This hollow spindle takes torque from a motor coupling and drives a sliding tool shaft through a ball spline. Datum: front face of the front bearing; plus is rearward.

- Bearings 25 × 7 mm at 0 and 35 mm; M25 × 0.75 lock nut from 42 to 49 mm.
- Spline nut 21 × 33 mm from −2.5 mm, a 2 mm seat at each end; its 3.02 mm key stands 0.8 mm proud, 13 mm long, centred at 14 mm. Everything inside loads from the front.
- Front: clamping ring with M24 × 0.75 thread, −26.7 to −22 mm, then a 22.96 mm pilot; its head ends at −28 mm.
- An 18.8 mm spring cup must stop at 49.5 mm; a 12 mm ring passes beyond it.
- Size 20 two-jaw coupling, jaw root at 58.5 mm.
- A 5 mm holding bar enters at 54.5 mm.
- Housing bores: 28.2 mm ahead of −3 mm, 25 mm behind 50 mm, 23 mm behind 59.5 mm.
- 10,000 rpm, 1.2 N m peak, bearing loads to 126 N.
- 300 a year.

The bearing journal and the spline nut's bore must share one axis, so both are ground in one holding. The sleeve is turned from 42CrMo4 supplied at 30 HRC, which needs no heat treatment that could distort its thin wall.

That wall is 2 mm between the 25 mm journal and the 21 mm bore. The keyway, 3.06 mm wide, is slotted from the front and leaves 0.8 mm at the thinnest, in the grinding relief under the front bearing. It runs out into a 4 mm hole between the bearings, and a 6 mm hole opposite balances both once the key is in; without its key the sleeve is about 3 g mm out of balance, heavier on the 6 mm hole's side.

A 28.5 mm collar locates the front bearing. Inside, the bore steps from 23 to 21, 19 and 13 mm. The steps seat the spline nut's pack and stop the spring cup.

Two 48° jaws are milled directly on the tail, 20 mm across and 8.3 mm long with lead-ins, which saves a hub and its joint. A 5 mm radial hole takes the holding bar.

The part in FreeCAD (millimetres):

```python
"""Drive sleeve. It is built from its front end, z = 0, rearward; the datum, the front bearing's front face, is at z = 27.5.
Names that end in _Z are places in the whole unit, where the datum is at 106."""

import FreeCAD as App
import Part
from FreeCAD import Vector

HOLDER_D, HOLDER_L, NUT_FACE_L, BURR_OUT = 46, 116, 150.5, 37.5
STROKE = 10
REAR_FACE_Z = NUT_FACE_L + BURR_OUT
NOSE_Z = REAR_FACE_Z - HOLDER_L
RUNNING = 0.04
EASY = 0.1
BEARING_PRESS = 0.006  # k5
KEY_PRESS = 0.02
EDGE, LEAD_IN, THREAD_LEAD = 0.3, 0.5, 0.6  # chamfers
RELIEF_W = 1.3  # width of the reliefs of all turned threads
RELIEF_UNDER, RELIEF_OVER = 1.1, 0.3
WHEEL_RELIEF_W, WHEEL_RELIEF = 1, 0.4
MAIN_BORE, MAIN_W = 25, 7  # 71805, angular contact: a matched pair, back to back, with 25 N of preload ground into its faces
MAIN_SPAN = 35
NOSE_L = 34
MOUTH_L = 6
NECK_D = 27.5
COLLAR_D = 28.5
COLLAR_L = 2.5
MAZE_END_GAP = 0.5
FRONT_BEARING_Z = NOSE_Z + NOSE_L
REAR_BEARING_Z = FRONT_BEARING_Z + MAIN_SPAN
SIDE_HOLE_Z = REAR_FACE_Z - 27.5
LAND_IN = 12.5
SPLINE_NUT_D = 21
SPLINE_NUT_L = 33
KEY_W, KEY_L, KEY_SUNK, KEY_OUT = 3, 13, 1.5, 0.8  # lower than DIN 6885, so that its keyway can pass under the front bearing
KEY_H, KEY_FLOOR = KEY_SUNK + KEY_OUT, SPLINE_NUT_D / 2 - KEY_SUNK
SPRING_L = 17
SPRING_SEAT_L = 1
WASHER_FLOOR = 1
WASHER_L = WASHER_FLOOR + SPRING_SEAT_L
REAR_CHAMBER_D = 19
MOUTH_PILOT_D = 23
MOUTH_THREAD_D = 24
STOP_L = WASHER_FLOOR + SPRING_L - STROKE  # the spring cup's length: after one stroke forward it meets the rear seat
FRONT_WASHER_Z = NOSE_Z + LAND_IN
FRONT_SPRING_Z = FRONT_WASHER_Z + WASHER_FLOOR
SPLINE_NUT_Z = FRONT_SPRING_Z + SPRING_L + WASHER_FLOOR
KEY_Z = SPLINE_NUT_Z + SPLINE_NUT_L / 2
REAR_SEAT_Z = SPLINE_NUT_Z + SPLINE_NUT_L
REAR_SPRING_Z = REAR_SEAT_Z + WASHER_FLOOR
CUP_Z = REAR_SPRING_Z + STROKE
HUB_D = 20
JAW_L = 8.3
JAW_ANGLE = 48
JAW_Z = SIDE_HOLE_Z + 4
SLEEVE_Z = NOSE_Z + MOUTH_L + MAZE_END_GAP
SLEEVE_L = JAW_Z + JAW_L - SLEEVE_Z
TAIL_D, TAIL_BORE_D, TOMMY_D = 23, 13, 5
LOCK_NUT_L = 7
LOCK_NUT_Z = REAR_BEARING_Z + MAIN_W
sleeve_collar, sleeve_seat, jaw_root = FRONT_BEARING_Z - SLEEVE_Z, LOCK_NUT_Z - SLEEVE_Z, JAW_Z - SLEEVE_Z
nut_bore, nut_shoulder, cup_seat = SPLINE_NUT_Z + EDGE - SLEEVE_Z, REAR_SEAT_Z + WASHER_L - SLEEVE_Z, CUP_Z + STOP_L - SLEEVE_Z
KEYWAY_W, KEYWAY_R, KEYWAY_END = KEY_W + RUNNING + KEY_PRESS, KEY_FLOOR + KEY_H + EASY, KEY_Z + KEY_L / 2 + 2.5 - SLEEVE_Z
RUN_OUT_D, BALANCE_HOLE_D = 4, 6  # the keyway ends in the one; the other, opposite, makes up for both once the key is in
SLEEVE_MOUTH_THREAD_L = 5
# grooves: diameter, start, end
SLEEVE_MOUTH_RELIEF = (MOUTH_THREAD_D + RELIEF_OVER, SLEEVE_MOUTH_THREAD_L, SLEEVE_MOUTH_THREAD_L + RELIEF_W)
NUT_BORE_RELIEF = (SPLINE_NUT_D + WHEEL_RELIEF, nut_shoulder - WHEEL_RELIEF_W, nut_shoulder)
SLEEVE_RELIEF = (MAIN_BORE - RELIEF_UNDER, sleeve_seat - EDGE, sleeve_seat - EDGE + RELIEF_W)
SLEEVE_THREAD_END = sleeve_seat + LOCK_NUT_L + LEAD_IN
JOURNAL_RELIEF = (MAIN_BORE - WHEEL_RELIEF, sleeve_collar, sleeve_collar + WHEEL_RELIEF_W)
# corners: diameter, z and, where the corner is broken, its chamfer
SLEEVE_OUTSIDE = [
    (NECK_D, 0, EDGE), (NECK_D, sleeve_collar - COLLAR_L), (COLLAR_D, sleeve_collar - COLLAR_L, EDGE), (COLLAR_D, sleeve_collar, EDGE),
    (MAIN_BORE + BEARING_PRESS, sleeve_collar), (MAIN_BORE + BEARING_PRESS, SLEEVE_RELIEF[1]), (MAIN_BORE, SLEEVE_RELIEF[2]),
    (MAIN_BORE, SLEEVE_THREAD_END, THREAD_LEAD), (TAIL_D, SLEEVE_THREAD_END), (TAIL_D, jaw_root, EDGE), (HUB_D, jaw_root), (HUB_D, SLEEVE_L)]
SLEEVE_BORE = [
    (MOUTH_THREAD_D, 0, EDGE), (MOUTH_THREAD_D, SLEEVE_MOUTH_RELIEF[2]), (MOUTH_PILOT_D, SLEEVE_MOUTH_RELIEF[2], EDGE), (MOUTH_PILOT_D, nut_bore),
    (SPLINE_NUT_D, nut_bore, LEAD_IN), (SPLINE_NUT_D, nut_shoulder), (REAR_CHAMBER_D, nut_shoulder, EDGE), (REAR_CHAMBER_D, cup_seat),
    (TAIL_BORE_D, cup_seat), (TAIL_BORE_D, SLEEVE_L)]

AXIS = Vector(0, 0, 1)


def half_section(outside, bore):
    """Half of a turned piece's section, with its corners broken."""
    corners = outside + bore[::-1]
    places = [Vector(corner[0] / 2, 0, corner[1]) for corner in corners]
    points = []
    for i, corner in enumerate(corners):
        here = places[i]
        if len(corner) == 3:
            for other in (places[i - 1], places[(i + 1) % len(places)]):
                points.append(here + (other - here).normalize() * corner[2])
        else:
            points.append(here)
    return Part.Face(Part.makePolygon(points + [points[0]]))


def inner_groove(d, z0, z1):
    return Part.makeCylinder(d / 2, z1 - z0, Vector(0, 0, z0))


def outer_groove(d, z0, z1):
    return inner_groove(2 * HOLDER_D, z0, z1).cut(inner_groove(d, z0, z1))


def sector(r, angle, middle, z, length):
    """A piece of a cylinder, about the direction middle."""
    piece = Part.makeCylinder(r, length, Vector(0, 0, z), AXIS, angle)
    piece.rotate(Vector(0, 0, 0), AXIS, middle - angle / 2)
    return piece


sleeve = half_section(SLEEVE_OUTSIDE, SLEEVE_BORE).revolve(Vector(0, 0, 0), AXIS, 360)
for relief in (JOURNAL_RELIEF, SLEEVE_RELIEF):
    sleeve = sleeve.cut(outer_groove(*relief))
for relief in (SLEEVE_MOUTH_RELIEF, NUT_BORE_RELIEF):
    sleeve = sleeve.cut(inner_groove(*relief))

for middle in (0, 180):
    sleeve = sleeve.cut(sector(TAIL_D, 180 - JAW_ANGLE, middle, jaw_root, JAW_L))
sleeve = sleeve.removeSplitter()
jaw_edges = [e for e in sleeve.Edges if isinstance(e.Curve, (Part.Line, Part.LineSegment)) and e.BoundBox.ZMin > SLEEVE_L - 0.01]
sleeve = sleeve.makeChamfer(LEAD_IN, jaw_edges)

sleeve = sleeve.cut(Part.makeBox(KEYWAY_R, KEYWAY_W, KEYWAY_END, Vector(0, -KEYWAY_W / 2, 0)))
for side, d in ((1, RUN_OUT_D), (-1, BALANCE_HOLE_D)):
    sleeve = sleeve.cut(Part.makeCylinder(d / 2, MAIN_BORE / 2, Vector(side * MAIN_BORE / 4, 0, KEYWAY_END), Vector(side, 0, 0)))
sleeve = sleeve.cut(Part.makeCylinder(TOMMY_D / 2, 2 * TAIL_D, Vector(-TAIL_D, 0, SIDE_HOLE_Z - SLEEVE_Z), Vector(1, 0, 0)))

result = sleeve.removeSplitter()
Part.show(result)
```
